Two latch beams on a basket gripper slide outward by 70 mm to release the load. Design the rod on which they slide; two rods, side by side, carry both beams.

From the gripper's middle, the rod passes through frame tubes at 220 to 260 mm and at 510 to 550 mm, on both sides. The tubes are 40 mm square with 3 mm walls, and will be drilled to suit your diameter. Plastic bushes, 77 mm long with their flanges, slide between them and will also be bored to suit. Set collars clamped on the rod stop them 363 mm from the middle.

With the latches shut, each bush brings 850 N, acting 380 mm from the middle. The beams move outward only when unloaded. The rod must not work its way out of the frame, and must come out for new bushes. Steam and water are everywhere. 20 a year.

Plastic bushes want a smooth, rustproof surface, so I take ground 304 bar as bought and only saw it and tap its ends.

The diameter follows from bending between the two tubes, a free span of 250 mm with the load 120 mm from the inner one: 850 x 120 x 130 / 250 = 53 N m. A 20 mm rod has a modulus of 785 mm³, so the stress is 68 MPa and the sag about 0.2 mm, small enough for the bushes to slide.

One rod runs right through and serves both beams, which keeps the bushes on its two sides in line. It is 1,100 mm long, flush with the frame's outer faces. Each end has an M8 thread, 18 mm deep, for a screw and a large washer that bears on the frame. With the collars loosened and one end's screw removed, the rod can be drawn out.

CAD program (build123d, mm):

```python
"""Guide rod."""

from build123d import *

PITCH = {5: 0.8, 6: 1, 8: 1.25, 10: 1.5, 12: 1.75, 14: 2, 16: 2, 18: 2.5, 20: 2.5, 24: 3}  # ISO 261, coarse
SCREWS = {  # thread and length
    "End stop screw": (12, 100), "Cheek screw": (12, 40), "Travel gearbox screw": (12, 55), "Lift gearbox screw": (12, 40), "Flange bearing screw": (14, 35),
    "Pillow block screw": (14, 130), "Strip screw": (6, 25), "Thrust block screw": (10, 40), "Catch screw": (12, 110), "Keeper screw": (10, 60), "Comb plate screw": (12, 40),
    "Levelling screw": (12, 60), "Lift reader screw": (6, 16), "Track reader screw": (6, 16), "Rack screw": (6, 25), "Reach gearbox screw": (8, 25), "Carriage box screw": (6, 16),
    "Reel screw": (8, 20), "Gripper box screw": (6, 12), "Hanger screw": (12, 20), "Rod screw": (8, 16), "Tray screw": (5, 16), "Cabinet screw": (12, 25),
    "Drive screw": (5, 10), "DIN rail screw": (5, 8), "Junction box screw": (8, 16), "Pickup screw": (12, 30), "Scanner screw": (5, 12), "Skid screw": (8, 20),
    "Condenser screw": (8, 20), "Lid gearmotor screw": (12, 25), "Hinge bracket screw": (10, 25)}
THREAD = {name: d for name, (d, _) in SCREWS.items()}
BAR = 40
RING_W = 1060
GUIDE_ROD_D = 20
X = Vector(1, 0, 0)
Z = Vector(0, 0, 1)
BASE = (Align.CENTER, Align.CENTER, Align.MIN)
CUT = Mode.SUBTRACT


def at(origin, way=Z):
    """A place whose z points along way; where way is level, its y points up."""
    way = Vector(way)
    return Location(Plane(origin, X if abs(way.Z) > 0.5 else Z.cross(way), way))


def both(size):
    return -size, size


def rod(d, start, way, length, mode=Mode.ADD):
    with Locations(at(start, way)):
        Cylinder(d / 2, length, align=BASE, mode=mode)


def disc(d, z0, z1, mode=Mode.ADD):
    rod(d, (0, 0, z0), Z, z1 - z0, mode)


def blind_thread(d, start, way, depth, pitch=None):
    """A tapped hole, with its core drilled two pitches deeper."""
    pitch = pitch or PITCH[d]
    rod(d, start, way, depth, CUT)
    rod(round(d - pitch, 1), start, way, depth + 2 * pitch, CUT)


with BuildPart() as guide:
    disc(GUIDE_ROD_D, *both((RING_W + BAR) / 2))
    for side in (-1, 1):
        blind_thread(THREAD["Rod screw"], (0, 0, side * (RING_W + BAR) / 2), -side * Z, 18)

result = guide.part
```
